The sleeve is the main shell of a shielded socket for a pluggable module. Datum: x in from the mouth, y from the centre, z up from its underside. The board lies at z −0.25.

- Port 14.0 x 11.75 mm inside. Module latches bear at x 8.5, y ±5.2; its stops at x 17.7, in rebates 1.5 wide above z 9.1.
- Loads: 90 N pull on the latches, 60 N push on the stops, 90 N lift.
- Board 2.4 thick, plated holes 1.05: four a side at 6.6 pitch, from x 18.2 (y −7.125) and x 15.8 (y 7.125); three at x 62.1, y −3.6, 1.2 and 6.0.
- A connector 13.5 wide, x 44.4 to 60.8, enters from below.
- A spring ring inside, from x 36.8, needs side openings at x 42.4 to 44.6, up to z 6.8.
- A base of 0.25 sheet, welded on, fills the gap to the board from x 7.1 to 43.8. Its cheeks lie against the walls outside, from x 41.4 to 59.1, up to z 8.4, each with a 1.0 hole for the welding jig at x 47.5, z 4.9.
- Air leaves at the rear, 0.145 l/s, through holes under 5 mm.
- 200,000 a year.

Latch edges and stops must keep their distance, so one blank carries both. It is half-hard stainless 304, 0.25 mm thick, made in a progressive die and closed over a mandrel with its seam in the floor.

The stop tabs are folded along their upper edges, so the push runs in their plane: 30·1.8/(0.25·2.8²/6) = 165 MPa at the root. They stand 1.3 in from the walls, within the rebates.

Eleven pins lie in the planes of the walls. Each eye is 1.2 wide for the 1.05 hole, and its 0.3 beams close at 23 N. At a friction of 0.3 they hold 11·2·23·0.3 = 152 N. The floor is parted beside each wall pin and stops altogether where the ring and connector come in.

The rear wall folds down from the roof, and its ears wrap round the sides. Fifteen holes of 2.25 mm square give 76 mm² for the air. The far wall also has a 1.3 x 2.7 window.

CAD program (FreeCAD, mm):

```python
"""Sleeve."""

import math

import FreeCAD as App
import Part
from FreeCAD import Vector

NEAR, FAR = -1, 1
PORT_PITCH = 14.25
SHEET, BEND_R = 0.25, 0.25  # sleeve and base
CORNER = BEND_R + SHEET
PORT_W = PORT_PITCH - SHEET  # microQSFP port, for a module of SFP width, 13.55; single cages stand 16 or more apart, for the spring fingers round their mouths
LENGTH, WIDTH, HEIGHT = 61.6, PORT_W + 2 * SHEET, 12.25
SEAM = 0.2  # gap where a tube closes
PLAY = 0.05  # where one sheet's edge meets another
SKIRT_Z = 0.25  # lower edge of the walls behind the floor
POCKET_X = 42.4
POCKET_L = 2.2
POCKET_H = 6.8
STOP_X, STOP_Z, STOP_L = 17.7, 10.5, 2.8
STOP_RUNS = [0, (60, BEND_R), 1.4]
STOP_WINDOW_H, STOP_GAP = 2.1, 0.3
LATCH_X = STOP_X - 9.2
LATCH_Y, LATCH_L, LATCH_W = 5.2, 3, 1.8  # floor slots
WINDOW_X, WINDOW_Z, WINDOW_L, WINDOW_H = 8.3, HEIGHT / 2, 1.3, 2.7  # in the far wall
THROUGH = 1.6  # a cut this deep passes all sheets of one wall
NECK, REAR_W, APRON_W = 0.1, 13.2, PORT_W - 2 * PLAY
REAR_X = LENGTH + NECK + BEND_R  # its inner face
EAR_Z, EAR_L, EAR_H = 6.8, 2.4, 4.8
APRON_TOP = EAR_Z - SHEET
REAR_RUNS = [NECK, (90, BEND_R), HEIGHT - CORNER - SKIRT_Z]
EAR_RUNS = [WIDTH / 2 - BEND_R, (90, BEND_R), EAR_L]
VENT, VENT_PITCH, VENTS_ACROSS = 2.25, 2.55, 5  # air holes, 43% of the cage's rear face
REAR_VENT_Z, REAR_VENT_ROWS = 7.5, 3
HOLE_X, HOLE_Z, HOLE_D = 47.5, 4.9, 1  # through cheek and sleeve, for the pin of the welding jig
PIN_X, PIN_PITCH = 18.2, 6.6
PIN_SHORT, PIN_LONG, PIN_W, PIN_TIP_W = 1.9, 2.2, 0.9, 0.5
STAGGER = 2.4  # the far pins stand forward, so that a cage under the board has holes of its own
FIRST_PIN = {NEAR: PIN_X, FAR: PIN_X - STAGGER}
PINS = {side: {x + i * PIN_PITCH: length for i, length in enumerate([PIN_SHORT, PIN_LONG, PIN_SHORT, PIN_SHORT])}
        for side, x in FIRST_PIN.items()}
REAR_PINS = [STAGGER / 2 + i * 2 * STAGGER for i in (-1, 0, 1)]  # they earth the rear wall
SHOULDER_W = 1.8
PIN_SLOT, PIN_ROOT_Z = SHOULDER_W + 0.6, CORNER + NECK  # the floor is parted at each pin, which leaves a relief beside it
FLOOR_END = {side: max(pins) - PIN_SLOT / 2 for side, pins in PINS.items()}  # the connector opening begins here
EYE_DEPTH, EYE_W, EYE_L, EYE_BEAM = 0.8, 1.2, 2.1, 0.3


def strip(runs, t, width, origin, along, up):
    """A formed strip, centred on origin: a straight, a bend (angle, inside radius) toward up, and a straight."""
    lead, (angle, inside_r), tail = runs
    turn = math.radians(angle)
    origin, along, up = Vector(*origin), Vector(*along), Vector(*up)
    normal = along.cross(up)

    def point(x, y):
        return origin + along * x + up * y - normal * (width / 2)

    def on_bend(radius, a, run=0):
        return point(lead + radius * math.sin(a) + run * math.cos(a),
                     inside_r + t / 2 - radius * math.cos(a) + run * math.sin(a))

    outside_r = inside_r + t
    start = [on_bend(inside_r, 0), on_bend(outside_r, 0)]
    if lead:
        start[1:1] = [point(0, t / 2), point(0, -t / 2)]
    outline = Part.Wire([
        Part.Arc(on_bend(outside_r, 0), on_bend(outside_r, turn / 2), on_bend(outside_r, turn)).toShape(),
        Part.makePolygon([
            on_bend(outside_r, turn),
            on_bend(outside_r, turn, tail),
            on_bend(inside_r, turn, tail),
            on_bend(inside_r, turn),
        ]),
        Part.Arc(on_bend(inside_r, turn), on_bend(inside_r, turn / 2), on_bend(inside_r, 0)).toShape(),
        Part.makePolygon(start),
    ])
    return Part.Face(outline).extrude(normal * width)


def tube(width, height, corner_r, middle=HEIGHT / 2):
    block = Part.makeBox(LENGTH, width, height, Vector(0, -width / 2, middle - height / 2))
    return block.makeFillet(corner_r, [e for e in block.Edges if e.BoundBox.XLength > LENGTH / 2])


def pin(length):
    """An eye-of-the-needle pin, under a shoulder that seats on the board at z = 0."""
    shoulder_h = SHEET + PIN_ROOT_Z
    back, thickness = -SHEET / 2, Vector(0, SHEET, 0)

    def ellipse(half_w, half_l):
        centre = Vector(0, back, -EYE_DEPTH)
        curve = Part.Ellipse(centre + Vector(0, 0, half_l), centre + Vector(half_w, 0, 0), centre)
        return Part.Face(Part.Wire([curve.toShape()])).extrude(thickness)

    half = [
        (PIN_TIP_W / 2, PIN_TIP_W / 2 - length),
        (PIN_TIP_W / 2, -EYE_DEPTH / 2),
        (PIN_W / 2, -EYE_DEPTH / 2),
        (PIN_W / 2, 0),
        (SHOULDER_W / 2, 0),
        (SHOULDER_W / 2, shoulder_h),
    ]
    points = [Vector(x, back, z) for x, z in half] + [Vector(-x, back, z) for x, z in reversed(half)]
    tip = Part.Arc(points[-1], Vector(0, back, -length), points[0]).toShape()
    shank = Part.Face(Part.Wire([Part.makePolygon(points), tip])).extrude(thickness)
    return (
        shank
        .fuse(ellipse(EYE_W / 2, EYE_L / 2))
        .cut(ellipse(EYE_W / 2 - EYE_BEAM, EYE_L / 2 - EYE_BEAM))
        .removeSplitter()
    )


wall_y, rear_x = (WIDTH - SHEET) / 2, REAR_X + SHEET / 2

# a tube, with its seam in the middle of the floor
sleeve = (
    tube(WIDTH, HEIGHT, CORNER)
    .cut(tube(WIDTH - 2 * SHEET, HEIGHT - 2 * SHEET, BEND_R))
    .cut(Part.makeBox(LENGTH, SEAM, THROUGH, Vector(0, -SEAM / 2, -THROUGH / 2)))
)

for side, pins in PINS.items():
    # connector opening, and slots at the pins
    cut_y = min(0, side * WIDTH)
    opening = Part.makeBox(LENGTH, WIDTH, CORNER, Vector(FLOOR_END[side], cut_y, 0))
    slots = [Part.makeBox(PIN_SLOT, WIDTH, PIN_ROOT_Z, Vector(x - PIN_SLOT / 2, cut_y, 0)) for x in pins]
    sleeve = sleeve.cut([opening] + slots)

    # pins, and the skirt that runs on to the rear wall
    wall_pins = [pin(length).translated(Vector(x, side * wall_y, -SHEET)) for x, length in pins.items()]
    skirt = Part.makeBox(
        REAR_X - PLAY - FLOOR_END[side] - PIN_SLOT,
        SHEET,
        APRON_TOP - SKIRT_Z,
        Vector(FLOOR_END[side] + PIN_SLOT, side * wall_y - SHEET / 2, SKIRT_Z),
    )
    sleeve = sleeve.multiFuse(wall_pins + [skirt]).removeSplitter()

# stop windows, pockets and jig holes, through both walls
side_cuts = [
    Part.makeBox(STOP_L + 2 * STOP_GAP, 2 * WIDTH, STOP_WINDOW_H,
                 Vector(STOP_X - STOP_GAP, -WIDTH, STOP_Z - STOP_WINDOW_H)),
    Part.makeBox(POCKET_L, 2 * WIDTH, POCKET_H, Vector(POCKET_X, -WIDTH, 0)),
    Part.makeCylinder(HOLE_D / 2, 2 * WIDTH, Vector(HOLE_X, -WIDTH, HOLE_Z), Vector(0, 1, 0)),
]
latch_slots = [
    Part.makeBox(LATCH_L, LATCH_W, THROUGH, Vector(LATCH_X, y - LATCH_W / 2, -THROUGH / 2))
    for y in (-LATCH_Y, LATCH_Y)
]
window = Part.makeBox(WINDOW_L, THROUGH, WINDOW_H,
                      Vector(WINDOW_X - WINDOW_L / 2, WIDTH / 2 - THROUGH / 2, WINDOW_Z - WINDOW_H / 2))
sleeve = sleeve.cut(side_cuts + latch_slots + [window])

for side in (NEAR, FAR):  # the stop tabs also block a module that is upside down
    stop = strip(STOP_RUNS, SHEET, STOP_L, (STOP_X + STOP_L / 2, side * wall_y, STOP_Z), (0, 0, -1), (0, -side, 0))
    ear = strip(EAR_RUNS, SHEET, EAR_H, (rear_x, 0, EAR_Z + EAR_H / 2), (0, side, 0), (-1, 0, 0))
    sleeve = sleeve.fuse(stop).fuse(ear)

rear = strip(REAR_RUNS, SHEET, REAR_W, (LENGTH, 0, HEIGHT - SHEET / 2), (1, 0, 0), (0, 0, -1))
apron = Part.makeBox(SHEET, APRON_W, APRON_TOP - SKIRT_Z, Vector(REAR_X, -APRON_W / 2, SKIRT_Z))
rear_pins = [
    pin(PIN_SHORT).rotated(Vector(0, 0, 0), Vector(0, 0, 1), 90).translated(Vector(rear_x, y, -SHEET))
    for y in REAR_PINS
]
vents = [
    Part.makeBox(SHEET, VENT, VENT, Vector(
        REAR_X,
        (i - (VENTS_ACROSS - 1) / 2) * VENT_PITCH - VENT / 2,
        REAR_VENT_Z + (j - (REAR_VENT_ROWS - 1) / 2) * VENT_PITCH - VENT / 2,
    ))
    for i in range(VENTS_ACROSS)
    for j in range(REAR_VENT_ROWS)
]
sleeve = sleeve.fuse(rear).fuse(apron).multiFuse(rear_pins).removeSplitter().cut(vents)

result = sleeve.removeSplitter()
Part.show(result)
```
